Where a corrugated cable conduit, 28.5 mm across, crosses a robot's wrist, it slides over painted aluminium at every stroke and would wear both. This part lies between them. Measured from the pivot's axis and the arm's middle plane, a round boss stands inward from the cheek's inner face at 98 mm to 59 mm; it is 142 mm in diameter at its end and about 143 nearer the cheek. The neighbouring arm's eye turns at 55 mm. The conduit bends over the boss, then runs down along the cheek about 100 mm ahead of the axis, 12 to 68 mm below it, and has 2.7 mm of room to the cheek. The housing's deck, cast in one piece with cheek and boss, begins 150 mm ahead of the axis and runs forward, from 46 to 127 mm below it. Forces are only the conduit's own springiness. The hall is dry; 300 a year.

The conduit touches two surfaces, the boss's rim and the cheek, so the saddle has a collar for one and a flat tongue for the other. PA12 slides well against the conduit and takes the wear. At 300 a year a thin shape with a collar across a sheet is printed from nylon powder, without a mould.

The wall is 2 mm throughout, which leaves 0.7 mm beside the conduit at the cheek. The collar's bore is 144 mm, so it slips over the drafted boss and is glued there. It is 39 mm long and ends level with the boss, 4 mm from the turning eye. A 1 mm chamfer at the bore's cheek end clears the corner where boss and cheek meet.

The tongue reaches 146 mm ahead of the axis and down to 88 mm below it, past the whole track of the conduit, whose outside reaches only about 115 mm ahead. Its front edge has about 4 mm to the deck's near end, a raw cast and painted face that can lie a millimetre nearer. A tongue of 150 mm would have only 0.2 mm there, and the saddle might not seat. The collar's free outer edge is rounded by 1 mm so that it doesn't cut into the corrugations.

The part in FreeCAD (millimetres):

```python
"""Conduit saddle."""

import math
import FreeCAD as App
import Part
from FreeCAD import Vector

LEAD_IN = 1.0  # chamfer at the mouth of every seat

WRIST_EYE = 55  # z of the eye's face
WRIST_SLOT = WRIST_EYE + 4

CHEEK_INSIDE = 98
WRIST_BOSS = 142
SADDLE_T, SADDLE_BORE = 2, WRIST_BOSS + 2
SADDLE_TONGUE = [(-146, -88, 12), (-62, -88, 20), (-146, -16, 12)]  # ends 4 mm short of the deck's raw cast end
SADDLE_HUB = 60  # radius of the circle that the tongue's long sides touch


def touch(x, y, side):
    """The point where a line from (x, y) touches the hub, on the given side."""
    way = math.atan2(y, x) + side * math.acos(SADDLE_HUB / math.hypot(x, y))
    return Vector(SADDLE_HUB * math.cos(way), SADDLE_HUB * math.sin(way), 0)


# The tongue ends inside the bore
heel, toe, tip = [Vector(x, y, 0) for x, y, r in SADDLE_TONGUE]
points = [heel, toe, touch(toe.x, toe.y, 1), touch(tip.x, tip.y, -1), tip, heel]
tongue = Part.Face(Part.makePolygon(points)).extrude(Vector(0, 0, SADDLE_T))
tongue.translate(Vector(0, 0, CHEEK_INSIDE - SADDLE_T))
for x, y, r in SADDLE_TONGUE:
    corner = [e for e in tongue.Edges
              if abs(e.CenterOfMass.x - x) < 0.01 and abs(e.CenterOfMass.y - y) < 0.01]
    tongue = tongue.makeFillet(r, corner)

outer = SADDLE_BORE / 2 + SADDLE_T
height = CHEEK_INSIDE - WRIST_SLOT
sleeve = Part.makeCylinder(outer, height, Vector(0, 0, WRIST_SLOT))
saddle = sleeve.fuse(tongue).removeSplitter()

bore = Part.makeCylinder(SADDLE_BORE / 2, height + 2, Vector(0, 0, WRIST_SLOT - 1))
sink_radius = SADDLE_BORE / 2 + LEAD_IN
sink_depth = sink_radius / math.tan(math.radians(82 / 2))
sink = Part.makeCone(0, sink_radius, sink_depth, Vector(0, 0, CHEEK_INSIDE - sink_depth))
saddle = saddle.cut(bore).cut(sink).removeSplitter()

rim = [e for e in saddle.Edges
       if isinstance(e.Curve, Part.Circle)
       and abs(e.Curve.Radius - outer) < 0.01
       and abs(e.CenterOfMass.z - WRIST_SLOT) < 0.01]
saddle = saddle.makeFillet(SADDLE_T / 2, rim)

result = saddle
Part.show(result)
```
